A servo motor on a food robot needs a closed housing that can be hosed down at 80 °C, and this is its round wall. Measured from the wall's front end, a mounting ring enters it with a spigot 175.6 mm in diameter and 4 long, and is 180 mm across outside. The motor's rear face stands 294.5 mm back, and a 3 mm lid of 175.6 mm diameter closes the housing behind it. A drain boss of 24.8 mm diameter sits at the lowest point, 17.5 mm back. Inside, heat spreaders bear on 228° of the wall and bring it 65 W, which must leave to still air. Nothing outside may hold dirt. 150 a year.

Sawn 180 × 2 mm tube in stainless 316 gives the wall without forming or a long seam. Its 176 mm bore leaves 0.4 on diameter round the ring's spigot and the lid, enough to slip them in for welding.

Stainless steel conducts poorly, but through 2 mm that hardly matters. 65 W over the part of the wall that the spreaders cover is about 600 W/m², and 600 × 0.002 / 15 is under 0.1 K. The drop that counts is the one from the surface to the air. The housing and the bracket that it is screwed to give off their heat at 0.57 K/W, so 65 W keep them 37 K above the room. The motor bears that: in a room at 45 °C its winding stands at 105 of its 155 °C. Fins would cool it further but hold dirt, so the outside stays smooth.

The tube is 303.5 mm long. With the lid set flush in its end, 6 mm remain behind the motor. That end is faced and rounded by 1.5, so the welded corner polishes into one surface. The 25 mm hole for the drain boss is drilled in a jig.

The part in OpenSCAD (millimetres):

```openscad
// Can tube. z runs forward along its axis and y up; its front end is at z = -109.5.

$fn = 360;

CAN_D = 180;
CAN_END = -413;
CAN_EDGE = 1.5;
CAN_WALL = 2;
CAN_SEAT = -93.5;
CAN_RING_L = 16;
DRAIN_Z = -127;
DRAIN_BOSS_D = 25;
CAN_TUBE_START = CAN_SEAT - CAN_RING_L;
eps = 0.01;

// Half the section of the tube, as (radius, z), with its rear outer edge rounded.
module can_tube_section() {
    bore = CAN_D / 2 - CAN_WALL;
    outside = CAN_D / 2;
    polygon(concat(
        [[bore, CAN_END]],
        [for (a = [-90 : 5 : 0])
            [outside - CAN_EDGE + CAN_EDGE * cos(a), CAN_END + CAN_EDGE + CAN_EDGE * sin(a)]],
        [[outside, CAN_TUBE_START], [bore, CAN_TUBE_START]]
    ));
}

difference() {
    rotate_extrude() can_tube_section();

    // Drain hole, through the lower wall only.
    translate([0, -CAN_D / 2 + 3 * CAN_WALL, DRAIN_Z])
        rotate([90, 0, 0])
            cylinder(d = DRAIN_BOSS_D, h = 3 * CAN_WALL + eps);
}
```
